- Stiffens one end of a machine's rear hood, a folded 1.5 mm steel skin 1,834 mm long, and takes the push of a gas spring.
- Datum: the hood's hinge axis. Points are (outward, down) in mm, hood shut.
- The skin's inner face runs through (102, 2.5), (193, 54), (388, 383) and (388, 401), then turns back inward to (362, 401). Its bends have an inner radius of 4 mm.
- The spring pushes with 150 N from (217, 328) toward (107, 105). There it bears on a 16 mm boss that stands on this part's inner side. The spring's axis lies 17 mm inside the skin's end.
- The hood swings up 75°. A fixed cabinet wall stands 3 mm beyond the skin's end.
- At one end a safety switch on that wall fills (294 to 320, 335 to 371), with corners of 2 mm radius, and reaches 13 mm inward. It must find this part's edge within 3 mm when the hood is shut, and never be struck.
- Indoor air with flux fumes.
- Two per machine, 240 a year.

A 1.5 mm skin would bend open at its end if the spring pushed on it directly. A flat plate welded inside the end holds the folds at their angles and spreads the push along the seam. Being flat, it needs only laser cutting, from 3 mm DC01, twice the skin's thickness.

The outer edge follows the skin's inner face from 42 mm beyond the hinge down to the foot. At the foot's square corner a 3 mm radius would overlap the skin's 4 mm bend by 0.4 mm, so the plate's corners along this edge have a 5 mm radius. Its outer side is flush with the skin's end, so the 3 mm gap to the wall stays free.

Along the sloping face the plate is only a strip, 32 to 36 mm wide. The switch sets that: the strip's edge passes its corner at about 2 mm, near enough to be sensed. A strip 3 mm wider would hit it.

At the top the strip widens into a gusset that reaches 22 mm below the spring's point. The 16 mm boss is welded there with at least 14 mm of plate around it. The gusset's corners have a 20 mm radius. The cheek is powder-coated together with the hood.

The model, in CadQuery:

```python
"""Rear cheek. The origin is on the hinge's axis, in the middle of the plate's thickness; outward is -y and down is -z."""

import cadquery as cq

SIDE = 600  # half the depth
ROOF = 1352
KNEE, BROW, EAVE = (-SIDE, 950), (-392, 1300), (-300, ROOF)  # creases of the cabinet's outline, (y, z)
THIN = 1.5
HINGE = (-198, ROOF + 1)  # axis, (y, z)
STRUT_HEAD = (-305, 1248)


def beside(path, gap):
    """The path moved to its left."""
    points = [cq.Vector(*p) for p in path]
    ways = [(b - a).normalized() for a, b in zip(points, points[1:])]
    normals = [cq.Vector(-w.y, w.x) for w in ways]
    moved = []
    for p, m, n in zip(points, normals[:1] + normals, normals + normals[-1:]):
        q = p + (m + n) * (gap / (1 + m.dot(n)))
        moved.append((q.x, q.y))
    return moved


POST_RISE = (cq.Vector(*BROW) - cq.Vector(*KNEE)).normalized()
HOOD_SKIRT = (KNEE[0] + 24 * POST_RISE.x, KNEE[1] + 24 * POST_RISE.y)  # where the rear hood turns upright
REAR_HOOD = [EAVE, BROW, HOOD_SKIRT, (HOOD_SKIRT[0], KNEE[1]), (40 - SIDE, KNEE[1])]  # the skin's outer face, (y, z)
CHEEK = 3


def about_hinge(points):
    return [(y - HINGE[0], z - HINGE[1]) for y, z in points]


def cheek(path, elbow_y):
    """Stiffens a hood's end; its gusset takes the gas spring."""
    edge = about_hinge(beside([(-240, ROOF), *path], THIN))
    low = STRUT_HEAD[1] - 22
    gusset = about_hinge([(elbow_y, low), (STRUT_HEAD[0] + 15, low), (-240, 1300)])
    plate = cq.Workplane("YZ").polyline(edge + gusset).close().extrude(CHEEK / 2, both=True)
    for corners, radius in ((edge[1:-1], 5), (gusset, 20)):  # the skin's bends have 4 inside
        for y, z in corners:
            plate = plate.edges(cq.selectors.NearestToPointSelector((0, y, z))).fillet(radius)
    return plate


result = cheek(REAR_HOOD, -392)
```
